If a steriliser's 3 kW heaters run away, this line takes the steam at 2.8 bar from the back of the chamber to a safety valve inside the water reservoir. It starts in a compression fitting for 8 mm tube that points straight back and grips the first 10 mm; measured from that end, the other end lies 284 mm to the right, 175 mm higher and 146 mm further forward, in a like fitting that is entered from behind. On its way it passes squarely through a grommet in the reservoir's rear wall, 68 mm forward of the datum, while the cabinet's rear panel stands 53 mm behind it; water must not collect in the line, and 400 are needed a year.

Both ends lie along the same direction but are offset sideways and upward, so two bends will do: straight back, one slanting run across, then forward through the reservoir's wall. The slanting run climbs 172.6 mm over 284 mm, so condensate in it runs back to the chamber. The last leg, 187 mm from its corner to the valve's fitting, climbs 4 mm toward the valve, or 1.2°: a level leg does not drain, and would hold about 3 mm of water at the valve's end if the machine leaned forward by 1°; this one then still falls 0.7 mm to its corner. The corner lies 2.4 mm lower than the grommet's middle and the end 1.6 mm higher, so the leg meets the grommet, which is soft enough for the 1.2°. The end is thus 176.6 mm above the datum, not 175; the valve's fitting hangs on the pipe alone and goes with it, and its designer is asked to place it 1.6 mm higher and tilted by the 1.2°. The first leg is level, as the chamber's fitting points straight back, and so keeps a little water. If the machine leans back by 1°, 0.7 mm of water stays at that leg's corner, so the machine is to be set up level; it is not to be leaned forward to drain this leg, as 1° would leave the edges of the rear heater's winding without water over them late in a cycle.

The fittings take 8 mm tube, and I use a 6 mm bore. 3 kW boils off about 1.4 g/s. At 2.8 bar that is some 24 m/s in 28 mm², slow enough for little pressure to be lost in half a metre.

Annealed 316 tube bends cleanly at a radius of three diameters, 24 mm. The first leg is 41 mm to its corner, so 17 mm stays straight: 10 for the fitting and 7 for the nut to start on. The slanting run then passes 8 mm clear of the rear panel.

The model, in OpenSCAD:

```openscad
// Relief pipe, placed as in the machine: x to the right from the cabinet's left side,
// y to the rear from the front plate's face, z up from the bench.
// The end in the chamber's fitting, the brief's datum, lies at (301, 615, 295).

$fn = 96;

DEPTH = 670;
AX = 301;
AZ = 295;
BORE_R = 190.5;
WALL = 3;
SHELL_END = 485;
SKIRT = 20;
KNUCKLE = 40;
CROWN = 381;
CROWN_Y = SHELL_END + SKIRT - sqrt(pow(CROWN - KNUCKLE, 2) - pow(BORE_R - KNUCKLE, 2));
SOCKET_H = 18;
INLET_Z = 470;
RELIEF_X = 585;
PIPE_D = 8;
PIPE_BORE = 6;
RELIEF_BEND = 24;
SAFETY_Y = 455;
// The last leg climbs toward the valve, so that it drains; it is at INLET_Z in the grommet
CORNER_DROP = 2.4;
END_LIFT = 1.6;
REAR_PORT_Y = CROWN_Y + CROWN + WALL;

start_y = REAR_PORT_Y + SOCKET_H + 14;
cross_y = DEPTH - 14;
end_y = SAFETY_Y + 14;
corner_z = INLET_Z - CORNER_DROP;
climb = CORNER_DROP + END_LIFT;
span = norm([RELIEF_X - AX, corner_z - AZ]);
slope = atan2(corner_z - AZ, RELIEF_X - AX);
last = norm([cross_y - end_y, climb]);
tilt = atan2(climb * cos(slope), cross_y - end_y);  // of the last leg, about the slanting run
lean = asin(climb * sin(slope) / last);  // by which the last bend falls short of 90 degrees
tangent = RELIEF_BEND * tan((90 - lean) / 2);  // from the last corner to its bend's ends
eps = 0.01;

// Straight length along y
module leg(d, x, y0, y1)
    translate([x, y0, 0])
        rotate([-90, 0, 0])
            cylinder(d = d, h = y1 - y0);

// Bend about its centre, starting at angle a; a quarter unless told otherwise
module elbow(d, x, a, turn = 90)
    translate([x, cross_y - RELIEF_BEND, 0])
        rotate([0, 0, a])
            rotate_extrude(angle = turn)
                translate([RELIEF_BEND, 0])
                    circle(d = d);

// Round bar along the pipe's path, lengthened by extra at both open ends
module run(d, extra = 0) {
    bend_y = cross_y - RELIEF_BEND;
    leg(d, 0, start_y - extra, bend_y + eps);
    elbow(d, RELIEF_BEND, 90);
    translate([RELIEF_BEND - eps, cross_y, 0])
        rotate([0, 90, 0])
            cylinder(d = d, h = span - RELIEF_BEND - tangent + 2 * eps);
    // Last bend and leg, turned about the slanting run so that the leg climbs
    translate([0, cross_y, 0])
        rotate([-tilt, 0, 0])
            translate([0, -cross_y, 0]) {
                elbow(d, span - tangent, lean, 90 - lean);
                translate([span, cross_y, 0])
                    rotate([0, 0, lean])
                        leg(d, 0, -last - extra, eps - tangent);
            }
}

translate([AX, 0, AZ])
    rotate([0, -slope, 0])
        difference() {
            run(PIPE_D);
            run(PIPE_BORE, extra = 1);
        }
```
